At the root of each wheel arm an orange knob sits close beside the turning tyre, and stones carried round by the tread could jam or loosen it. Design the part that lies between arm and knob and guards the knob. Measured from the root pin's axis and the arm's outer face: the pin is 16 mm thick; an 8 mm dowel stands 4 mm proud, 19 mm from the axis on the side away from the wheel; the knob, 40 mm across and 18 mm high, starts 6.3 mm up on a thrust washer 24 mm across and 1.5 mm thick. The 170 mm tyre turns about an axis 110 mm away. A trapped stone can push along the tread with 470 N. Make 160 a year, four per robot.

Stones have to be stripped off before they reach the knob, so the collar grows a scraper on the wheel side. Both are milled from one piece of 6061 and hard anodised against wear.

The base is 6 mm thick, with a 1.2 mm recess that centres the thrust washer. The scraper rises another 18 mm, about level with the knob's top. Its front follows the tread at 2.5 mm; its back follows the knob at 0.5 mm. That leaves only 2 mm of metal in the middle, but the ends are much thicker and the knob backs the thin part.

A stone's 470 N at 22.5 mm tries to turn the collar with 10.6 N·m. An open slot, 8.2 mm wide, keys it to the dowel, which takes 560 N, or 17 MPa over its 4 mm of height.

CAD program (CadQuery, mm):

```python
"""Root collar. The wheel lies toward -x. The scraper follows the tread and meets it with a steep edge of 75 degrees at both ends, so that stones are stripped off before they reach the knob."""

import cadquery as cq

TYRE_D = 170
ARM_L = 110
STOP_R = 19
STOP_D = 8
PIN_D = 16
COLLAR_D = 44
COLLAR_T = 6
KNOB_D = 40
KNOB_H = 18
SCRAPER_GAP, SCRAPER_BACK, KNOB_GAP = 2.5, 10, 0.5  # the collar's scraper stands between tread and knob
THRUST_WASHER, THRUST_SUNK = (12, 24, 1.5), 1.2  # under the knob

r = COLLAR_D / 2
top = cq.Workplane("XY", origin=(0, 0, COLLAR_T))

plate = (
    cq.Workplane("XY")
    .circle(r)
    .extrude(COLLAR_T)
    .union(cq.Workplane("XY").moveTo(-r, 0).rect(COLLAR_D, COLLAR_D).extrude(COLLAR_T))
    .pushPoints([(r, 0)])  # for the stop pin
    .slot2D(2 * (r - STOP_R) + STOP_D + 0.2, STOP_D + 0.2)
    .cutThruAll()
)

scraper = (
    top.moveTo(-(COLLAR_D + SCRAPER_BACK) / 2, 0)
    .rect(COLLAR_D - SCRAPER_BACK, COLLAR_D)
    .extrude(KNOB_H)
    .cut(top.circle(KNOB_D / 2 + KNOB_GAP).extrude(KNOB_H))
)

collar = (
    plate.union(scraper)
    .pushPoints([(-ARM_L, 0)])
    .circle(TYRE_D / 2 + SCRAPER_GAP)
    .cutThruAll()
    .copyWorkplane(top)
    .pushPoints([(0, 0)])
    .cboreHole(PIN_D + 0.2, THRUST_WASHER[1] + 0.2, THRUST_SUNK)
)

result = collar
```
